Background: cloth shears are closed by the thumb in one loop against the fingers in another. This is the thumb's side, and it also ends the stroke. Datum: the pivot axis, x toward the hand, z = 0 midway between the blades.

Requirements:
- Grip a finished steel tang permanently. It is a plate from z = −5 to −2.5, with a flange up to z = −0.8, reaches x 56, and has a 4.5 mm hole at x 41.5, y −22.5. It enters at x 30.5, y −16.5, heading 32.5° below the x axis.
- Thumb opening at least 28 x 25 mm, centred near x 80, y −44. The thumb enters from the −z side and lies back toward the blade.
- Stop the shears on the finger loop's back, at x 98, y −20.6, square to a line 81.5° from the x axis.
- Stop them wide open too, at 124.5°, where the end of the plastic round the steel meets the finger blade.
- Bear 100 N at the loop.
- 50,000 a year; damp hands.

At this volume a mould pays, so the handle is injected round the tang in one shot and keyed through the steel's hole. PA6-GF30 should bear the 100 N on a loop that stands well off the steel.

The opening is about 31 x 30 mm. On the −z face its rim is scooped, and toward the blade the scoop runs back up to 19 mm, because the thumb lies along the handle there. Elsewhere it is short, which keeps the rim narrow.

For the stop, the outline swells into a lug that is cut off flat at the given place and angle. A flat face lands squarely and fixes the shut position better than a curve would.

The handle is up to 11.5 mm thick. Solid, its broad neck would sink in cooling, so the underside is cored. Where the steel enters, the plastic ends in a flat collar with its edges rounded by 0.8 mm. This collar meets the finger blade at 124.5° and so ends the opening.

CAD program (CadQuery, mm):

```python
"""Thumb handle. Its origin is the key hole, which lies at x 41.5, y -22.5 from the pivot axis; z = 0 is still midway
between the blades. The upper side, scooped for the thumb, is -z, and the underside is +z."""

from math import cos, radians, sin, sqrt, tan
import cadquery as cq

STRIP = 2.5
GAP = 5  # between the two plates
FACE = GAP / 2 + STRIP  # outer face of a plate
BEND_R = 2  # inside
SPAN = 30  # width of the plate before its outline is cut
EDGE_R, EDGE_APEX = 740, (20, -9.4)  # the cutting edge is one arc
BACK_Y = 9.5
CRANK, CRANK_X = 35, 9.5  # the thumb blade's shank
STEP = 0.8  # behind the pivot the flange steps down
THUMB_SHANK = [(18.5, BACK_Y, 1.3), (25.5, -3, 40), (33.5, -12.5, 5)]  # corners: x, y, radius
THUMB_TANG = [(58, -23.5, 2), (50, -28.5, 5), (55.5, -45, 0)]
KEY_D = 4.5
THUMB_KEY = (41.5, -22.5)
BEVEL = 10  # lean of the flange and of its ground shearing face
BEVEL_STOCK = 0.3  # what the wheel takes off the flange
OUTER, INNER = 6.5, 5  # from the parting line to the outer and the inner face
RISE, EASE = 5, 9  # the blend up to a loop's ridge: its longest run; it rises by run squared / EASE
UNDER_FLARE, UNDER_EASE = 1.5, 0.8  # of an opening and its ridge on the underside
THUMB_COLLAR_R = 0.8
THUMB_COLLAR = (30.5, -16.5, -32.5)  # end faces: x, y, direction into the plastic
LUG = (98, -20.6, -98.5)  # its face stops the shears on the finger loop
THUMB_LOOP = [
    (22.5, -11.5, 64.9, -37.5, 2.5, 19, 6.5, 2.5, 0.5),
    (29.5, -5.5, 65.4, -35.7, 2.5, 19, 6.5, 2.5, 0.5),
    (36.5, -10.5, 66.2, -33.9, 2.5, 17, 6.5, 2.5, -0.5),
    (47, -15.5, 67.5, -32, 2.5, 12, 6.5, 2.5, -0.5),
    (58.5, -20, 69.5, -30, 2.5, 7, 6.5, 1.5, -1.5),
    (70.5, -22.5, 74, -29, 2.5, 3, 6, 1.5, 0.5),
    (80, -23, 80, -29, 2, 1.5, 6, 3, 3),
    (88.5, -24.5, 85.5, -29.5, 2, 1.5, 5.5, 2.5, 1.5),
    (92.5, -23, 89.5, -31, 1.5, 1.5, 4, 2.5, 0.5),
    (93, -19, 91.5, -32.5, 3.5, 2, 3, 3, 0.5),
    (98, -13, 92.5, -34, 3, 2.5, 3, 3, 1),
    (103.5, -18.5, 94, -36, 3, 3.5, 3, 3, 1),
    (105, -30, 95.5, -39.5, 3.5, 4.5, 4.5, 1.5, 0.5),
    (106.5, -42, 96.5, -45, 3, 5.5, 5.5, 1.5, 0.5),
    (103, -53.5, 95, -51, 2.5, 5, 5.5, 1.5, 0.5),
    (96, -61.5, 90.5, -56.5, 2, 4.5, 6, 1.5, 1),
    (84, -66.5, 83, -59.5, 2, 3.5, 6, 2.5, 2.5),
    (72.5, -62.5, 74.5, -57.5, 1.5, 3, 6, 3.5, 3.5),
    (61, -50.5, 68, -51, 2, 5, 6, 1.5, 0.5),
    (49, -41, 65.7, -45.5, 2.5, 13.5, 6.5, 1, -0.5),
    (37.5, -31, 65, -43, 2.5, 16.5, 6.5, 4, 0.5),
    (26.5, -23.5, 64.7, -41, 2.5, 18, 6.5, 4, 0.5),
    (19.5, -18, 64.7, -39.3, 2.5, 19, 6.5, 4, 0.5),
]
SEAM = 13  # the station where the rings start
SECTIONS = 25  # across a band
ROUND = [(0, 0), (0.06, 0.55), (0.45, 1), (1, 1)]
SCOOP = [(0, 0), (0.04, 0.3), (0.6, 1), (1, 1)]
BLEND = [(0, 0), (0.4, 0), (0.4, 1), (1, 1)]


def edge_point(x):
    return x, EDGE_APEX[1] + EDGE_R - sqrt(EDGE_R**2 - (x - EDGE_APEX[0]) ** 2)


def flange_face(z, inside=False):
    """A point of the formed flange's outer or inner face, in a section across the flange."""
    return inside * STRIP / cos(radians(BEVEL)) - BEVEL_STOCK - z * tan(radians(BEVEL)), z


def rounded(points, corners):
    """A polygon with some of its corners (x, y, radius) rounded."""
    sketch = cq.Sketch().polygon([*points, points[0]])
    for x, y, radius in corners:
        sketch = sketch.reset().vertices(cq.NearestToPointSelector((x, y, 0))).fillet(radius)
    return sketch.reset()


def blade_plan(corners):
    """Shank and tang; on the flange's side it runs outside the metal."""
    points = [(CRANK_X, BACK_Y), *(c[:2] for c in corners), (CRANK_X, corners[-1][1])]
    return rounded(points, corners[:-1])


def flanged_strip(crank, top):
    """Strip with its leading margin turned up to the height top."""
    heel, throat = flange_face(-FACE), flange_face(-GAP / 2, True)
    section = rounded(
        [heel, (SPAN, -FACE), (SPAN, -GAP / 2), throat, flange_face(top, True), flange_face(top)],
        [(*throat, BEND_R), (*heel, BEND_R + STRIP)],
    )
    c, s = cos(radians(crank)), sin(radians(crank))
    across = cq.Plane(origin=(*edge_point(CRANK_X), 0), xDir=(s, c, 0), normal=(c, -s, 0))
    return cq.Workplane(across).placeSketch(section).extrude(60)


def make_thumb_blade():
    """The shank and tang that the plastic holds."""
    plan = cq.Workplane("XY").placeSketch(blade_plan(THUMB_SHANK + THUMB_TANG)).extrude(2 * FACE, both=True)
    key_hole = cq.Workplane("XY").center(*THUMB_KEY).circle(KEY_D / 2).extrude(2 * FACE, both=True)
    return flanged_strip(CRANK, -STEP).intersect(plan).cut(key_hole)


def ring(poles):
    """The smooth closed curve that poles lead, run on for one span past its start."""
    count = len(poles)
    around = [(poles[k - 1], poles[k], poles[(k + 1) % count])
              for k in ((SEAM + i) % count for i in range(count + 2))]
    points = [(a + b * 4 + c) * (1 / 6) for a, b, c in around]
    tangents = [(c - a) * 0.5 for a, _, c in (around[0], around[-1])]
    curve = cq.Edge.makeSpline(points, tangents=tangents, parameters=[float(i) for i in range(count + 2)], scale=False)
    return cq.Wire.assembleEdges([curve])


def profile_point(profile, t):
    """Run and rise of a profile, a cubic Bezier curve, at t."""
    weights = ((1 - t) ** 3, 3 * t * (1 - t) ** 2, 3 * t**2 * (1 - t), t**3)
    return [sum(w * p[axis] for w, p in zip(weights, profile)) for axis in (0, 1)]


def band(start, end, profile):
    """The faces that follow a profile from one ring of stations to the next."""
    rings = []
    for k in reversed(range(SECTIONS)):
        run, rise = profile_point(profile, k / (SECTIONS - 1))
        rings.append(ring([a + cq.Vector((b - a).x * run, (b - a).y * run, (b - a).z * rise) for a, b in zip(start, end)]))
    skin = cq.Solid.makeLoft(rings).Faces()[0]
    u0, u1, v0, v1 = skin._uvBounds()
    span = (u1 - u0) / (len(start) + 1)
    return [skin.trim(u0 + k * span, u0 + (k + 1) * span, v0, v1) for k in range(len(start))]


def loop(stations, upper):
    """Neck and loop in one skin. upper: the side that is scooped for the hand, -1 outer or 1 inner."""
    outline = [cq.Vector(s[0], s[1], 0) for s in stations]
    opening = [cq.Vector(s[2], s[3], 0) for s in stations]
    faces = []
    for side, height in ((-1, OUTER), (1, INNER)):
        shoulders, floors, ridges = [], [], []
        for k, (*_, rounding, flare, high, low, floor) in enumerate(stations):
            flare, edge_z, floor_z, ease = (flare, high, high, EASE) if side == upper else (UNDER_FLARE, low, floor, UNDER_EASE)
            inward = (outline[(k + 1) % len(outline)] - outline[k - 1]).cross(cq.Vector(0, 0, 1)).normalized()
            shoulder = outline[k] + inward * rounding
            way = (shoulder - opening[k]).normalized()
            ridge = opening[k] + way * flare
            run = min(RISE, (shoulder - ridge).Length / 2)
            shoulders.append(shoulder + cq.Vector(0, 0, side * edge_z))
            floors.append(ridge + way * run + cq.Vector(0, 0, side * floor_z))
            ridges.append(ridge + cq.Vector(0, 0, side * min(height, floor_z + run**2 / ease)))
        faces += band(outline, shoulders, ROUND) + band(shoulders, floors, BLEND) + band(ridges, floors, BLEND)
        faces += band(opening, ridges, SCOOP if side == upper else ROUND)
    return cq.Solid.makeSolid(cq.Shell.makeShell(faces)).fix()


def handle_body(stations, upper, radius, collar, *lugs):
    body = cq.Workplane(obj=loop(stations, upper))
    for x, y, direction in (collar, *lugs):
        end = (
            cq.Workplane("XY")
            .transformed(offset=(x, y, 0), rotate=(0, 0, direction))
            .center(-15, 0)
            .box(15, 24, 20, centered=(False, True, True))
        )
        body = body.cut(end, clean=False)
    rim = body.faces("%PLANE").faces("<X").edges().vals()
    return cq.Workplane(obj=body.val().fillet(radius, rim))


def thumb_body():
    return handle_body(THUMB_LOOP, -1, THUMB_COLLAR_R, THUMB_COLLAR, LUG)


body = thumb_body()
insert = make_thumb_blade()
key = THUMB_KEY

result = body.cut(insert, clean=False).translate((-key[0], -key[1], 0))
```
